- Anchors the far end of a finger's air bellows to the glove's cloth, near the fingertip.
- Datum: the bellows' axis, at the middle of its last folds. These are 15 mm across and end at x = 3.3 mm.
- The bellows' closed tail is soft. From x = 6 mm it has a waist 7 mm across and 1.4 mm long, then a button 9.8 mm across that ends at x = 12 mm.
- The cloth's face lies 12.5 mm below the axis, and at least 29 mm of it is free ahead of the datum.
- Push at relief pressure: 0.15 MPa × 115 mm² = 17 N along the axis. Pull under suction, with the folds stretched: up to 11 N.
- Fingertips brush bedding and sleeves, so nothing may catch.
- The tail must go in and out by hand.
- 100,000 a year.

The push acts 12.5 mm above the cloth, so the hood wants to tip: 17 × 12.5 = 210 N mm. I give the sole a 3 mm toe at either end, with two sewing eyes in each. The pairs are 15.4 mm apart, so the rear pair is pulled up with about 14 N, which thread carries easily, while the front toe presses on the cloth.

Above the sole stands a hollow wedge with 1.4 mm walls, 13 mm long and 13.5 mm wide. Its rear wall fills the tail's waist. The hole is 7.2 mm and closed all round, with a lead-in, so the soft button squeezes through and springs open behind it. The top stands 6.5 mm above the axis, which leaves 0.2 mm over the button.

The nose falls to the sole in an arc of 26 mm radius, so that sleeves slide over it.

Both sides are open. Fingers can reach the button to free it, and the mould draws through them. Only pins are needed for the hole and the eyes. ABS is stiff enough and moulds cheaply.

The model, in CadQuery:

```python
"""Tip hood."""

import math
import cadquery as cq

AXIS_HEIGHT = 12.5  # bellows axis over the cloth
WAIST_D = 7  # of the bellows' tail, in the hood's rear wall
DRAFT, WALL = 0.6, 1.4
SEAT_PLAY, LEAD_IN = 0.2, 0.4  # play round the waist in its hole, and the size of the hole's lead-in; how far the hole's pin runs on past the wall
FOOT = 1.2
NEEDLE_D = 1.3
TOE, TOE_EYE, TOE_EYES_APART = 3, 1.2, 6  # the sole stands out that far beyond the hood at both ends, with two eyes in each
LEG_WIDE = 10  # of the sole
HOOD_BACK, HOOD_LONG, HOOD_WIDE, HOOD_TOP, HOOD_FLAT, HOOD_NOSE_R = 6, 13, 13.5, 6.5, 7, 26
HOOD_MIDDLE = HOOD_BACK + HOOD_LONG / 2
SOLE_TOP = FOOT - AXIS_HEIGHT


def hood_side(inset):
    """The hood's side view, that far inside its outer face."""
    # centre of the nose's arc, from its ends at the top and at the cloth
    run, rise = HOOD_LONG - HOOD_FLAT, HOOD_TOP + AXIS_HEIGHT
    chord = math.hypot(run, rise)
    depth = math.sqrt(HOOD_NOSE_R**2 - (chord / 2) ** 2)
    centre_x = HOOD_BACK + HOOD_FLAT + run / 2 - depth * rise / chord
    centre_z = HOOD_TOP - rise / 2 - depth * run / chord

    radius = HOOD_NOSE_R - inset
    back, bottom, top = HOOD_BACK + inset, inset - AXIS_HEIGHT, HOOD_TOP - inset
    nose_bottom, nose_top = (centre_x + math.sqrt(radius**2 - (z - centre_z) ** 2) for z in (bottom, top))
    side = (
        cq.Workplane("XY")
        .moveTo(back, top)
        .lineTo(back, bottom)
        .lineTo(nose_bottom, bottom)
        .radiusArc((nose_top, top), -radius)
        .close()
        .val()
    )
    return cq.Sketch().face(side).vertices().fillet(0.6).reset()


def needle_pins():
    """The four eyes in a sole."""
    high = SOLE_TOP + SEAT_PLAY + AXIS_HEIGHT
    tip_radius = NEEDLE_D / 2 - high * math.tan(math.radians(DRAFT))
    pin = cq.Solid.makeCone(NEEDLE_D / 2, tip_radius, high)
    return (
        cq.Workplane("XY", origin=(HOOD_MIDDLE, 0, -AXIS_HEIGHT))
        .rarray(HOOD_LONG + 2 * TOE_EYE, TOE_EYES_APART, 2, 2)
        .eachpoint(lambda place: pin.moved(place))
    )


def hood_pin():
    """The hole that the button on the bellows' tail is pushed through."""
    radius = (WAIST_D + SEAT_PLAY) / 2
    end = HOOD_BACK + WALL + LEAD_IN
    return (
        cq.Workplane("XY")
        .polyline([
            (HOOD_BACK, 0),
            (end, 0),
            (end, radius),
            (HOOD_BACK + SEAT_PLAY, radius),
            (HOOD_BACK, radius + SEAT_PLAY),
        ])
        .close()
        .revolve(360, (0, 0, 0), (1, 0, 0))
    )


sole = cq.Sketch().rect(HOOD_LONG + 2 * TOE, FOOT).vertices().fillet(0.3).reset()

# one half of the hood, from its middle plane outwards
half = (
    cq.Workplane("XZ")
    .placeSketch(hood_side(0))
    .extrude(HOOD_WIDE / 2, taper=DRAFT)
    .cut(cq.Workplane("XZ").placeSketch(hood_side(WALL)).extrude(HOOD_WIDE / 2 + WALL, taper=-DRAFT))
    .union(
        cq.Workplane("XZ", origin=(HOOD_MIDDLE, 0, SOLE_TOP - FOOT / 2))
        .placeSketch(sole)
        .extrude(LEG_WIDE / 2, taper=DRAFT)
    )
)
hood = half.mirror("XZ", union=True).cut(hood_pin()).cut(needle_pins())

result = hood
```
